Design the top shell of a hospital delivery robot. It covers the electronics on a metal ceiling plate and frames a touchscreen. Datum: the middle of the plate's top; x toward the doors, z up, in mm.

- The screen's glass, 125 x 222, tilts 24 degrees toward the doors. Its lower edge is at x 192, z 29. It should lie flush.
- A foam frame round the screen, 6 thick, sits 6.8 below the glass's face. The shell must squeeze it by a quarter to a third.
- A microphone tube, 6.4 across, ends below the surface at x 180, y -200.
- A separate rim carries the shell's edge, about 425 x 670 in plan, from z 17 at the doors to z 55 opposite.
- A 5G modem, 28 high, transmits from underneath.
- Wiped daily. 100 a year, with a tool budget of 5,000 euros.

The modem rules out metal, and the tool budget rules out injection moulding, so the shell is vacuum-formed ABS. It has no undercut: seen from above, every point has one height, and it lifts straight off its mould.

Along the side opposite the doors the top is flat at z 58. A hump rises 31 mm more to take the tilted screen, then falls at 24 degrees to a low eave over the doors. The slope lies in the plane of the glass, so the two are flush.

The formed wall is 2.35 mm. Under it 6.8 - 2.35 = 4.45 mm remains for the foam, a squeeze of 26%. Along the screen's upper edge the slope already rounds into the top of the hump. With a hump of 29 mm the shell would lie 0.6 mm lower at the foam's outer edge, which would leave 3.85 mm: a squeeze of 36%, more than the third allowed. So the hump rises 31 mm. The shell then lies only 0.2 mm lower there and leaves 4.25 mm, a squeeze of 29%. At the foam's two upper corners, where the hump begins to fall away sideways, it is 31%.

A router cuts the outline and the openings. The screen's opening leaves about 2 mm above and below the glass and 1.5 mm at its sides. The microphone gets an 8 mm hole.

CAD program (CadQuery, mm):

```python
"""Roof, in the robot's coordinates: the middle of the ceiling plate's top lies at x = 0, y = 0, z = 1176."""

import math
import cadquery as cq

SIDES = (1, -1)
HALF_W, HALF_L, CORNER = 235, 375, 45  # cabinet in plan
CAB_Z1 = 1183
RIM_Z0 = CAB_Z1 + 0.5
ROOF_Z, ROOF_T, ROOF_INSET, HUMP = 1234, 2.35, 1, 31  # a lower hump would round off over the screen's foam and squeeze it too hard
SCREEN_W, SCREEN_H, SCREEN_TILT, SCREEN_FOOT = 222, 125, 24, (192, 1205)  # glass; x and z of its lower edge
EAVE_Z = 1195  # the roof's edge over the doors


def level(z):
    return cq.Workplane("XY", origin=(0, 0, z))


def across(y):
    """Workplane with x and z as they are; it extrudes toward -y."""
    return cq.Workplane("XZ", origin=(0, y, 0))


def ease(value, start, end):
    t = min(max((value - start) / (end - start), 0), 1)
    return t * t * (3 - 2 * t)


def lower_of(a, b, blend):
    """The lower of two surfaces, blended where they cross."""
    return min(a, b) - max(blend - abs(a - b), 0) ** 2 / (4 * blend)


def roof_height(x, y):
    """The roof: a flat top, the screen's hump, and its slope down to the eave, which fades into the end caps."""
    top = ROOF_Z + HUMP * ease(x, -130, 50) * (1 - ease(abs(y), 105, 255))
    slope = SCREEN_FOOT[1] + (SCREEN_FOOT[0] - x) * math.tan(math.radians(SCREEN_TILT))
    side = lower_of(top, -lower_of(-slope, -EAVE_Z, 6), 9)
    return side + (top - side) * 0.9 * ease(abs(y), 215, 365)


def under_roof(drop):
    """All that lies more than drop below the roof's outer face."""
    xs, foot = range(-252, 253, 14), RIM_Z0 - 30
    sections = []
    for y in range(-400, 401, 25):
        steep = [math.hypot(1, roof_height(x + 0.5, y) - roof_height(x - 0.5, y), roof_height(x, y + 0.5) - roof_height(x, y - 0.5)) for x in xs]
        row = [(x, roof_height(x, y) - drop * s) for x, s in zip(xs, steep)]
        section = (
            across(y)
            .spline(row, parameters=[float(x) for x in xs])
            .lineTo(xs[-1], foot)
            .lineTo(xs[0], foot)
            .close()
        )
        sections.append(section.val())
    return cq.Workplane(obj=cq.Solid.makeLoft(sections))


def rim_lean(z):
    """How far the rim's outer face stands in from the cabinet's at height z."""
    rise = z - RIM_Z0
    return 0.25 * rise + 0.012 * rise * rise


ROOF_BOND = 0.2  # adhesive between roof and rim


def roof_outline(inset):
    """The line on which the roof meets the rim, seen from above, less inset."""
    cx, cy = HALF_W - CORNER, HALF_L - CORNER
    turns = [math.radians(a) for a in (0, 22.5, 45, 67.5, 90)]
    stations = [(cx, y, 0) for y in (0, 70, 140, 190, 220, 245, 270, 295, 318)] + [(cx, cy, a) for a in turns] + [(x, cy, math.pi / 2) for x in (172, 140, 80)]
    quarters = {}
    for s in SIDES:
        quarters[s] = []
        for x, y, a in stations:
            lean = 0
            for _ in range(12):
                r = CORNER - lean / 2
                centre = (x * (1 - lean / 2 / cx), y * (1 - lean / 2 / cy))
                lean = (lean + rim_lean(roof_height(s * (centre[0] + r * math.cos(a)), centre[1] + r * math.sin(a)) - ROOF_T - ROOF_BOND / 4)) / 2
            quarters[s].append((s * (centre[0] + (r - inset) * math.cos(a)), centre[1] + (r - inset) * math.sin(a)))
    rear = quarters[1] + quarters[-1][::-1]
    front = [(x, -y) for x, y in rear[-2:0:-1]]
    return level(RIM_Z0 - 1).spline(rear + front, periodic=True, makeWire=True)


TILT = math.radians(SCREEN_TILT)
SCREEN_AT = (SCREEN_FOOT[0] - SCREEN_H / 2 * math.cos(TILT), 0, SCREEN_FOOT[1] + SCREEN_H / 2 * math.sin(TILT))  # middle of the glass
MIC_AT, MIC_D = (180, -200), 8  # microphone port beside the screen


def screen_opening(height):
    window = (
        level(RIM_Z0)
        .center(SCREEN_AT[0] - 0.6, 0)
        .rect(SCREEN_H * math.cos(TILT) + 4, SCREEN_W + 3)
        .extrude(height)
        .edges("|Z")
        .fillet(5)
    )
    port = level(RIM_Z0).center(*MIC_AT).circle(MIC_D / 2).extrude(height)
    return window.union(port)


roof = (
    roof_outline(ROOF_INSET)
    .extrude(100)
    .intersect(under_roof(0))
    .cut(under_roof(ROOF_T))
    .cut(screen_opening(100))
)

result = roof
```
